Plastic pellets collect in an upright tube on the print head and must run from it into the extruder's feed hole without hanging up. You design the piece between the two.

Datum: the top of the head's mounting plate, on the feed hole's axis.

- Plate: feed hole 34. Two M6 screws come up from below at y ±30 and stand 10 proud.
- Tube: aluminium, 80 outside, 76 inside, its lower end 42 up. It holds about 300 of pellets and stands on you alone.

The head tilts and accelerates while printing. Pellets are dry and about 3 to 4 across, at up to 60 kg/h. We need 25 a year.

Flow decides the inside. It narrows from 74 at the top to the plate's 34 over a height of 40, so the wall stands only 27° from upright and pellets slide even with the head tilted. The last 14 are a straight 34 bore, in line with the feed hole.

The mouth is that wide because the collar's rim is a ledge inside the tube's 76. With a mouth of 70 it would be 3 wide, and pellets would lodge there; with 74 it is 1 wide, too narrow to hold one. The collar's edge is then 0.85 thick, less a chamfer of 0.38 that leaves 0.47 at the very top, which is enough, as it only centres the tube.

Outside, a body of 86 rises to 42 and gives the tube a shoulder to stand on, with 3 all round for a weld. Above it a collar of 75.7, 12 high, centres the tube from inside.

The two M6 threads are blind and 12 deep, for screws that reach 10. At 30 from the axis they keep 10 of metal to the bore.

I turn it from 6061 bar, which welds to the tube, and leave it bare, as paint could flake into the melt.

The model, in build123d:

```python
"""Receiver funnel. The origin is on the feed hole's axis at the mounting plate's underside, 28 below the brief's datum; z is up."""

from collections import namedtuple
from build123d import *

STOCK = 3
LEAD_IN = 0.6
PITCH = {3: 0.5, 4: 0.7, 5: 0.8, 6: 1, 8: 1.25, 10: 1.5, 12: 1.75, 16: 2, 20: 2.5, 24: 3}
CENTRE = ((0, 0),)
SUB = Mode.SUBTRACT


def facing(way, x=0, y=0, z=0):
    """A frame at that point whose z looks that way."""
    normal = [(way[1] == a) * (1 if way[0] == "+" else -1) for a in "XYZ"]
    return Plane((x, y, z), x_dir=(0, 1, 0) if way[1] == "X" else (1, 0, 0), z_dir=normal).location


def up(z):
    return Pos(0, 0, z)


def under(z):
    return facing("-Z", z=z)


def corners(w, h, x=0, y=0):
    return [(x + i * w / 2, y + j * h / 2) for i, j in ((1, 1), (-1, 1), (-1, -1), (1, -1))]


def row(pitch, count, middle=0):
    return [middle + pitch * (k - (count - 1) / 2) for k in range(count)]


def disc(d, x=0, y=0):
    return Face(Wire.make_circle(d / 2, Plane((x, y, 0))))


def outline(points, r=0):
    face = Face(Wire.make_polygon([(x, y, 0) for x, y in points]))
    face = face if face.normal_at().Z > 0 else Face(Wire.make_polygon([(x, y, 0) for x, y in points[::-1]]))
    return face.fillet_2d(r, face.vertices()) if r else face


def oblong(w, h, r=0, x=0, y=0):
    return outline(corners(w, h, x, y), r)


def pierced(face, *openings):
    return Face(face.outer_wire(), [o.outer_wire() for o in openings])


def prism(face, z0, z1):
    return Solid.extrude(up(z0) * face, (0, 0, z1 - z0))


def rod(d, z0, z1, x=0, y=0):
    return Solid.make_cylinder(d / 2, z1 - z0, Plane((x, y, z0)))


def ring(d, bore, z0, z1):
    return prism(pierced(disc(d), disc(bore)), z0, z1)


def revolved(points, r=0):
    """A solid about z from its section (radius, z)."""
    return Solid.revolve(Plane.XZ * outline(points, r), 360, Axis.Z)


def steps(z, *lengths):
    """The section of a stepped shaft or bore from z: each length is (diameter, z where it ends)."""
    starts = [z, *(end for _, end in lengths)]
    return [p for (d, end), start in zip(lengths, starts) for p in ((d / 2, start), (d / 2, end))]


def turned(outside, inside=None, edge=LEAD_IN):
    """A turned solid between two sections that rise in z, with a chamfer on every square outside edge."""
    points = [Vector(p) for p in outside + (inside or [(0, outside[0][1]), (0, outside[-1][1])])[::-1]]
    section = []
    for before, p, after in zip(points[-1:] + points, points, points[1:] + points[:1]):
        a, b = (p - before).normalized(), (after - p).normalized()
        size = min(edge, 0.45 * (p - before).length, 0.45 * (after - p).length)
        section += [p - a * size, p + b * size] if p.X > 0 and a.cross(b).Z > 0.99 else [p]
    return revolved([(p.X, p.Y) for p in section])


Cut = namedtuple("Cut", "kind at d depth spots bore pitch", defaults=(CENTRE, 0, 0))


def cutter(cut):
    if isinstance(cut.d, tuple):
        return prism(oblong(*cut.d), *((0, cut.depth) if cut.kind == "face" else (-cut.depth, cut.depth)))
    if cut.kind == "face":
        return ring(cut.d, cut.bore, 0, cut.depth) if cut.bore else rod(cut.d, 0, cut.depth)
    r, pitch = cut.d / 2, cut.pitch or PITCH.get(cut.d, 0)
    wall = {"seat": [(r, -cut.depth), (r, -LEAD_IN), (r + 2 * LEAD_IN, LEAD_IN)],
            "fit": [(r - 0.25, -cut.depth), (r - 0.25, LEAD_IN - cut.depth), (r, LEAD_IN - cut.depth), (r, 0.5)],
            "cone": [(r, -cut.depth), (r, r - cut.bore / 2), (cut.bore / 2 + 1, 1)],
            "tap": [(r - pitch / 2, -cut.depth - 2 * pitch), (r - pitch / 2, -cut.depth), (r, -cut.depth), (r, 0.5)],
            "sink": [(r, -cut.depth), (r, 2 * STOCK)], "laser": [(r, -cut.depth), (r, cut.depth)]}.get(cut.kind, [(r, -cut.depth), (r, 0.5)])
    return revolved([(0, wall[0][1]), *wall, (0, wall[-1][1])])


def machine(cuts):
    """Takes these features out of the part that is being built."""
    for batch in ([c for c in cuts if c.kind == "face"], [c for c in cuts if c.kind != "face"]):
        if batch:
            add([c.at * Pos(*spot) * tool for c in batch for tool in [cutter(c)] for spot in c.spots], mode=SUB)


MOUNT_T = 28
FEED_D = 34
FUNNEL_SCREWS = [(0, y) for y in row(60, 2)]
RECEIVER, RECEIVER_Z = (80, 2), (MOUNT_T + 42, 380)
FUNNEL_CUTS = [Cut("tap", under(MOUNT_T), 6, 12, FUNNEL_SCREWS)]

with BuildPart() as funnel:
    add(turned(steps(MOUNT_T, (86, RECEIVER_Z[0]), (RECEIVER[0] - 2 * RECEIVER[1] - 0.3, RECEIVER_Z[0] + 12)), [(FEED_D / 2, MOUNT_T), (FEED_D / 2, MOUNT_T + 14), (37, RECEIVER_Z[0] + 12)]))
    machine(FUNNEL_CUTS)

result = funnel.part
```
